Please design the cover that turns the corner from a robot's trunk into its right arm. It moves with the arm.

Datum: the shoulder axis, and the inner face of the arm's hub on it. The hub is a 25.4 mm square bar, 55 mm long. An M5 cap screw enters it from the robot's back, 12 mm from the face. A 12.7 mm tube leaves it downward, crossing the axis 45.3 mm from the face and leaning 1.8° in toward the body.

The trunk's side is 4 mm inboard of the face, with a 70 mm ring in the gap to be hidden. Below, a sleeve 82 mm across meets the cover 50 mm under the axis. Its bore is 76.5 mm and 16 mm deep.

The arm's covers are drawn up against this one, so it must sit firmly on the hub. Wiped daily. Sixty a year.

A hollow bend with a square socket inside cannot be drawn off a simple tool, and 60 a year do not justify a complicated one. I print it in PA12 powder, then fill and paint it.

A round section of 78 mm follows the bend, which covers the 70 mm ring and stays within the sleeve's 82 mm. The wall is 3 mm. It turns 91.8°, so its end lies square to the leaning tube.

Inside, a block grown into the shell holds the hub in a 25.8 mm square socket. The square keeps the cover from turning and takes the push from the covers below. A 12.9 mm hole passes the tube. A 10 mm well leads a driver to the M5 screw from the back. Left open, it would be 21 mm deep to the screw's head, and a cloth could not wipe it out. So I shut it with a soft silicone plug, 10.5 mm across to grip the well and 19 mm long, which the squeeze stretches to 21 mm. It is wetted and pushed in once the screw is tight, and stands on the screw's head with its end flush. To reach the screw again, a wood screw turned into the plug draws it out, and a new plug goes in.

At the lower end a 76 mm spigot, 8 mm long, centres the sleeve with 0.25 mm of play all round. A shallow groove marks a seam round the root.

The part in CadQuery (millimetres):

```python
"""Right shoulder. The origin lies on the shoulder axis in the robot's middle, 188 inboard of the hub's face; x points outward, z up, and the robot's back is at -y."""

import cadquery as cq

WALL = 3
ARM_FACE = 188
BEND_X = 190
ELBOW_R = 39
ELBOW_BEND = 42
ARM_LEAN = 1.8
SLEEVE_TOP = 7
SPIGOT = 8
ROOT_SEAM, ROOT_SEAM_W = 4, 0.8  # so many degrees round the bend
TUBE_D = 12.7
HUB = 25.4
HUB_L = 55
ARM_SCREW_X = 200
UP = (True, True, False)


def round_bend(angle):
    """The bend's centre, turned so many degrees round the bend."""
    return cq.Location((BEND_X, 0, -ELBOW_BEND)) * cq.Location((0, 0, 0), (0, 1, 0), angle)


ARM = cq.Plane(round_bend(ARM_LEAN) * cq.Location((ELBOW_BEND, 0, 0)))  # at the end of the bend, z back up the arm
SEAM = cq.Plane(round_bend(ROOT_SEAM) * cq.Location((0, 0, ELBOW_BEND), (0, 1, 0), 90))
ROOT = cq.Plane(origin=(ARM_FACE, 0, 0), xDir=(0, 0, 1), normal=(1, 0, 0))
SCREW = cq.Plane(origin=(ARM_SCREW_X, 0, 0), xDir=(0, 0, 1), normal=(0, 1, 0))


def shoulder_bend(r, end):
    """A round section carried from the trunk round the bend, and so far down the arm."""
    bend = (
        cq.Workplane("YZ", origin=(BEND_X, 0, 0))
        .circle(r)
        .revolve(90 + ARM_LEAN, (0, -ELBOW_BEND), (1, -ELBOW_BEND))
    )
    arm = cq.Workplane(ARM).workplane(offset=-end).cylinder(end, r, centered=UP)
    return bend.union(arm)


root = cq.Workplane(ROOT).cylinder(BEND_X - ARM_FACE, ELBOW_R, centered=UP)
spigot = (
    cq.Workplane(ARM)
    .workplane(offset=-SLEEVE_TOP - SPIGOT)
    .cylinder(SPIGOT + 2, ELBOW_R - 1, centered=UP)
)

# the seam round its root
seam = (
    cq.Workplane(SEAM)
    .circle(ELBOW_R + 1)
    .circle(ELBOW_R - ROOT_SEAM_W)
    .extrude(ROOT_SEAM_W)
)

# it holds the hub
socket = (
    cq.Workplane("XY", origin=(BEND_X, 0, 0))
    .box(HUB_L + 1, HUB + 6, HUB + 6, centered=(False, True, True))
    .union(cq.Workplane(SCREW).cylinder(ELBOW_R, 7.5, centered=UP))
    .intersect(shoulder_bend(ELBOW_R - 1, SLEEVE_TOP))
)

hub = cq.Workplane("XY", origin=(ARM_FACE, 0, 0)).box(
    HUB_L, HUB + 0.4, HUB + 0.4, centered=(False, True, True)
)
tube = cq.Workplane(ARM).cylinder(ELBOW_BEND, TUBE_D / 2 + 0.1, centered=UP)
# the driver's well; a soft plug shuts it
well = cq.Workplane(SCREW).cylinder(ELBOW_R + 1, 5, centered=UP)

shell = (
    shoulder_bend(ELBOW_R, SLEEVE_TOP)
    .union(root)
    .union(spigot)
    .cut(shoulder_bend(ELBOW_R - WALL, SLEEVE_TOP + SPIGOT))
    .cut(seam)
    .union(socket)
    .cut(hub)
    .cut(tube)
    .cut(well)
)

result = shell.mirror("XZ")
```
